This is the body of the control cabinet that rides on a gantry loader's carriage, in coolant mist, with accelerations of about 5 m/s². It holds a panel 780 x 450 mm, about 36 kg with its gear, on 20 mm bosses on the front wall; the gear reaches 215 mm from the bosses and its cables 50 mm more. The panel goes in from the rear, where a door closes the cabinet with six M5 screws. A fan takes 70 mm at the left end, and separate plates close both ends. From the floor's middle, M8 screws hold the cabinet at x -345 and 140, y ±110 mm, and a cable entry needs a 200 x 50 mm opening at x 290, y 90, between two M5 screws 222 mm apart. A signal tower stands on the roof at x 335, y 25, on two M5 screws 60 mm apart. Twelve a year.

One folded sheet makes floor, front and roof, so the long edges have no seams to let in mist, and the end plates are the only walls to weld on. It is 2 mm DC01 steel, which folds cleanly and holds pressed-in nuts.

The depth is 310 mm: 2 mm wall, 20 mm boss, 215 mm gear and 50 mm for cables, with 23 mm to spare. At the rear, floor and roof each turn 26 mm inward. These lips stiffen the open side and carry the door's nuts. With 510 mm height they leave 458 mm between them, so the 450 mm panel just passes. The length is 876 mm, and the two end plates make it 880: room for the panel, the fan and some slack.

All holes are cut in the flat blank: 9 mm for the mounting screws, 6.4 mm for the M5 nuts, a 14 mm hole for the tower's lead, and the cable opening with 5 mm corners. Four folds finish it. It is powder-coated after welding.

The part in build123d (millimetres):

```python
"""Cabinet shell."""

from types import SimpleNamespace as Sizes
from build123d import *

SEAT_BAR, BED, SHOULDER = 15, 4, 4
SEAT = SEAT_BAR + BED
SHEET, BEND_R = 2, 2
CLEAR = {3: 3.2, 5: 5.5, 6: 6.6, 8: 9, 10: 11, 16: 18, 20: 22}
LEAD_HOLE = 14
GUIDE_30 = Sizes(w=28, h=26, waist=20.5, top=45, gap=6, flange=(60, 10), body=60, long=97, steel=70, holes=(40, 40), thread=8, deep=10)
ARM_X = (-1100, -370)
STAND = 60
STAND_D = 65
LEG_X = -760
BEARER_HOLES = (-290, -70)
CHORD = (100, 100, 6)
STAND_FACE = -CHORD[0] / 2 - SEAT - GUIDE_30.top
STAND_BACK = STAND_FACE + SHOULDER - STAND_D
CABINET = (880, 310, 510)
CABINET_AT = (-900, -180)
CABINET_LIP = 26
DOOR_SCREWS = [(x, z) for x in (-390, 0, 390) for z in (16, CABINET[2] - 16)]
BEARER_X = (ARM_X[0] + STAND_BACK + STAND / 2, LEG_X)
CABINET_BOLTS = [(x - CABINET_AT[0], y - CABINET_AT[1]) for x in BEARER_X for y in BEARER_HOLES]
TOWER_AT = (335, 25)
TOWER_PITCH = 60
ENTRY_AT = (290, 90)
ENTRY_SLOT = (200, 50)
ENTRY_PITCH = 222
CLINCH_HOLE = 6.4
UP, DOWN, LEFT, RIGHT, FRONT, BACK = (Vector(v) for v in ((0, 0, 1), (0, 0, -1), (-1, 0, 0), (1, 0, 0), (0, -1, 0), (0, 1, 0)))
HANGING = (Align.CENTER, Align.CENTER, Align.MAX)


def on(point, z=UP, x=None):
    """A place at the point, with its z (and x) along the given ways."""
    return Plane(origin=point, x_dir=x, z_dir=z).location


def pair(pitch):
    return (-pitch / 2, pitch / 2)


def level(points, z):
    return [(x, y, z) for x, y in points]


def drill(diameter, points, depth, way=DOWN):
    """Holes in the part being built, from each point along the way."""
    with Locations(*[on(point, -way) for point in points]):
        Cylinder(diameter / 2, depth, align=HANGING, mode=Mode.SUBTRACT)


def folded_section(points, plane, thickness=SHEET):
    """Folded sheet whose outside runs through the points, turning left at each."""
    with BuildSketch(plane) as section:
        with BuildLine():
            Polyline(*points)
            offset(amount=thickness, side=Side.LEFT)
        make_face()
        for point in points[1:-1]:
            for radius in (BEND_R + thickness, BEND_R):
                fillet(section.vertices().sort_by_distance(point)[0], radius)
    return section.sketch


front, rear = pair(CABINET[1])
high = CABINET[2]
section = [(rear, high - CABINET_LIP), (rear, high), (front, high), (front, 0), (rear, 0), (rear, CABINET_LIP)]
with BuildPart() as shell:
    extrude(folded_section(section, Plane.YZ), amount=CABINET[0] / 2 - SHEET, both=True)
    with BuildSketch(), Locations(ENTRY_AT):
        RectangleRounded(*ENTRY_SLOT, 5)
    extrude(amount=SHEET, mode=Mode.SUBTRACT)
    drill(CLINCH_HOLE, [(ENTRY_AT[0] + x, ENTRY_AT[1], SHEET) for x in pair(ENTRY_PITCH)], SHEET)
    drill(CLEAR[8], level(CABINET_BOLTS, SHEET), SHEET)
    drill(LEAD_HOLE, level([TOWER_AT], high), SHEET)
    drill(CLINCH_HOLE, [(TOWER_AT[0] + x, TOWER_AT[1], high) for x in pair(TOWER_PITCH)], SHEET)
    drill(CLINCH_HOLE, [(x, rear, z) for x, z in DOOR_SCREWS], SHEET, FRONT)

result = shell.part
```
